A drone with a ten-litre spray tank stands on four sloping legs. Each leg joins the body above to a skid fitting below, and carries a tank bracket on the way. Distances run down from its upper end.

- Upper clamp: grips 0 to 47 mm; its locking screw, 2.9 mm thread-forming, enters at 31 mm.
- Tank bracket: grips 149 to 175 mm; its locking screw, the same, enters at 162 mm.
- Foot clamp: grips the last 31.5 mm, up to a seat 401.6 mm down.
- All three clamps are bored for 19.05 mm.
- The leg slopes 21 degrees from the vertical. A hard landing pushes up with 255 N, 12.5 mm beyond its lower end.
- Both locking screws enter from the same side, square to the plane in which the leg slopes.
- Cheap to replace; mud and pesticide. 2,000 a year.

Outside diameter and length come from the clamps, so what's left to choose is the metal and the wall. I take stock 6061-T6 tube with a 1.2 mm wall, sawn to 401.6 mm. A workshop can cut a spare from the same stock.

The landing bends it hardest where it leaves the upper clamp. The part of 255 N square to the leg is 91 N, and over 367 mm that makes 33.5 N m. With a section modulus of 283 mm³ the stress is 118 MPa, under half the yield. This counts no help from the tank bracket.

The two 2.4 mm pilot holes go through one wall only, at the side, where the bending stress is near zero. They are drilled in a jig, so both face the same way and the clamps line up. The leg weighs 73 g and is anodised against the pesticide.

CAD program (CadQuery, mm):

```python
"""Leg."""

import math
import cadquery as cq

PILOT_29 = 2.4
SKID_Z = -432
GEAR_TUBE = 19.05
GEAR_WALL = 1.2
BODY_BOTTOM = -37
LEG_SPLAY = 21
LEG_RUN = (BODY_BOTTOM - SKID_Z) / math.cos(math.radians(LEG_SPLAY))
LEG_SEAT, LEG_FOOT = 9, 12.5
LEG_LENGTH = LEG_RUN - LEG_SEAT - LEG_FOOT
BRACKET_RUN = 171
SOCKET_PIN = 40


def tube(d, wall, length):
    return cq.Workplane("XY").circle(d / 2).circle(d / 2 - wall).extrude(length)


def leg_pins():
    """How far down the leg the screws of the socket and of the bracket enter it."""
    return [run - LEG_SEAT for run in (SOCKET_PIN, BRACKET_RUN)]


pilots = (
    cq.Workplane("YZ")
    .pushPoints([(0, z) for z in leg_pins()])
    .circle(PILOT_29 / 2)
    .extrude(-GEAR_TUBE)
)
leg = tube(GEAR_TUBE, GEAR_WALL, LEG_LENGTH).cut(pilots)

result = leg
```
